This is the crossbar of a camera gimbal's yoke: it turns with the roll axis and carries two forward arms that hold the camera cage between them. Along the bar from the roll axis, clamps of 25.4 mm bore and 7 mm width grip it at 25 and 36 either way, and two elbows with the same bore, 28 wide, sit at 160 on one side and 158 on the other, each with a 3 mm pin hole at the middle of its width, on the side of its arm; each elbow's arm brings 40 N down, 211 mm ahead of the bar. The elbows' bearings must line up without adjustment, the bar must slide in its clamps for sideways balance, and 50 a year are wanted.

Twist governs here more than bending. Each arm turns its half of the bar with 40 N × 211 mm = 8.4 N m, and bends it at the outer clamp with about 4.8 N m. A closed round tube is the best section for that, and it slides in round clamps.

Drawn 6061-T6 tube of 25.4 × 1 mm fits the bores as it comes. Its stresses are 11 MPa in bending and 9 MPa in shear, and each half twists about 0.2°, equally on both sides, so the camera stays level.

The tube is sawn to 350 mm, which lets it stand 2 mm out of each elbow. Two 3 mm holes, 16 from the ends, take pins that fix the elbows' distance and angle. Both are drilled through the same side of the wall in one line, so the two arms come out parallel and the bearings face each other.

The model, in FreeCAD:

```python
"""Cross tube. It runs along z from its end on the 158 side, so the roll axis crosses it at z = 174; +x is forward.

FAR_Y and NEAR_Y count from the middle of the camera cage, which sits 5 from the roll axis, toward the 160 side.
"""

import FreeCAD as App
import Part
from FreeCAD import Vector

PIN_D = 3
TUBE_D = 25.4
TUBE_WALL = 1
DRIVE_L = 38
FLANGE_T = 7
FLANGE_GAP = 1
OUTPUT = FLANGE_T + FLANGE_GAP
TUBE_PAST = 16
CAGE_Y = 125
BLOCK_T = 11
FAR_Y, NEAR_Y = -(CAGE_Y + BLOCK_T + OUTPUT + DRIVE_L / 2), 155


def tube(d, wall, length, dowelled=()):
    """dowelled: the heights of holes in the wall toward +x."""
    piece = Part.makeCylinder(d / 2, length).cut(Part.makeCylinder(d / 2 - wall, length))
    for z in dowelled:
        piece = piece.cut(Part.makeCylinder(PIN_D / 2, d / 2, Vector(d / 2, 0, z), Vector(-1, 0, 0)))
    return piece


YOKE_SPAN = NEAR_Y - FAR_Y + 2 * TUBE_PAST
CROSS_PINS = (TUBE_PAST, YOKE_SPAN - TUBE_PAST)


def make_cross_tube():
    return tube(TUBE_D, TUBE_WALL, YOKE_SPAN, dowelled=CROSS_PINS)


result = make_cross_tube()
Part.show(result)
```
